In the upper right wall of a cat house, a low wedge of wall lies between the doorway's head and a sloping rail under the roof. This piece fills its rear end, against the upright. Measure from the corner where the upright's face meets the head's top edge.

- The opening is 30.8 mm high at the upright and rises forward at 5 degrees.
- Upright, head and rail all have grooves 8.6 mm wide and 7 mm deep.
- The next board begins 49.5 mm from the upright. Its edge has a groove 3 mm wide and 7 mm deep, and it needs a 3 mm seam to swell into.
- The joint at the upright must stay closed as the wood shrinks.
- Outdoor moisture changes, rain on one face, no load.
- 10,000 a year.

This is a small spruce piece, 8 mm thick with upright grain, so that it moves with the rest of the row.

Its rear edge has no tongue or groove. It enters the upright at its full 8 mm thickness, 6 mm deep, and stops 1 mm short of the groove's floor. A thin tongue there would gain nothing, since the upright's groove is wide enough for the whole board. The front edge stops 46.5 mm from the upright, which leaves the 3 mm seam, and its 2.5 mm tongue reaches 9 mm forward to cover it. The body is therefore 52.5 mm wide.

As drawn, the boards can't use the whole seam. The tongue stands 9 - 3 = 6 mm deep in the next board's 7 mm groove, so it strikes the groove's floor after 1 mm of swelling, not 3 mm. The tongue must be shortened to 6 mm. It then enters the groove by 3 mm, and has 1 mm to spare when the seam is shut.

The top is sawn at 5 degrees to follow the rail. The body is about 43 mm high at the rear and 47 mm at the front, which leaves 1.5 mm in all for play in the grooves above and below. Such short pieces are worked several to a length and parted last.

The model, in CadQuery:

```python
"""Raked board A.

x runs forward, and the upright's face is at x = 14. z = 0 is the board's foot, 6.25 mm below the head's top edge.
"""

from math import cos, radians, tan
import cadquery as cq

DEPTH = 520
HEIGHT = 880
SLOPE = 5
THICK = 20
FACE = 30
SIDE = DEPTH - 2 * THICK                           # width of a side frame
SIDE_SPAN = SIDE - 2 * FACE
RAKED = FACE / cos(radians(SLOPE))                 # plumb height of a sloping rail
BOARD_T = 8
GROOVE, ROOM = 7, 1.5                              # groove depth, room for swelling outdoors
PITCH, SEAM = 62, 3                                # wall boards
TONGUE, TONGUE_T = 9, 2.5
GAP = 1                                            # where one piece only has to clear another
FLOOR_Z = (106, 488)                               # undersides
PLANK_T = 9
SLOT_GAP = 5
UPPER_Z = FLOOR_Z[1] + 2 * PLANK_T + SLOT_GAP      # underside of the upper right panel
WAY_H = 207


def roof(y):
    """Height of the wall tops."""
    return HEIGHT - (y + DEPTH / 2) * tan(radians(SLOPE))


def board_u(i, span):
    """Where board i of a row begins."""
    return span / 2 - (round(span / PITCH) - i) * PITCH


HEAD_TOP = WAY_H + FACE


def raked_foot(i):
    """The upper right panel's boards count from the rear; the first three stand on the doorway's head."""
    return UPPER_Z + FACE + (HEAD_TOP if i < 3 else 0)


i = 0

u = board_u(i, SIDE_SPAN)

clear = roof(-u) - RAKED - raked_foot(i)
length, housed = clear + 2 * GROOVE - ROOM, GROOVE - GAP
left = -SIDE_SPAN / 2 - housed - u
right = PITCH - SEAM / 2
tip = right + TONGUE

# Tongued section, housed in the upright at full thickness
board = (
    cq.Workplane("XY")
    .polyline([
        (left, -BOARD_T / 2),
        (right, -BOARD_T / 2),
        (right, -TONGUE_T / 2),
        (tip, -TONGUE_T / 2),
        (tip, TONGUE_T / 2),
        (right, TONGUE_T / 2),
        (right, BOARD_T / 2),
        (left, BOARD_T / 2),
    ])
    .close()
    .extrude(length + FACE)
)

# Top end cut to the slope of the roof
end = tip + FACE
waste = (
    cq.Workplane("XZ")
    .polyline([
        (0, length),
        (end, length + end * tan(radians(SLOPE))),
        (end, length + 2 * FACE),
        (0, length + 2 * FACE),
    ])
    .close()
    .extrude(BOARD_T, both=True)
)

result = board.cut(waste)
```
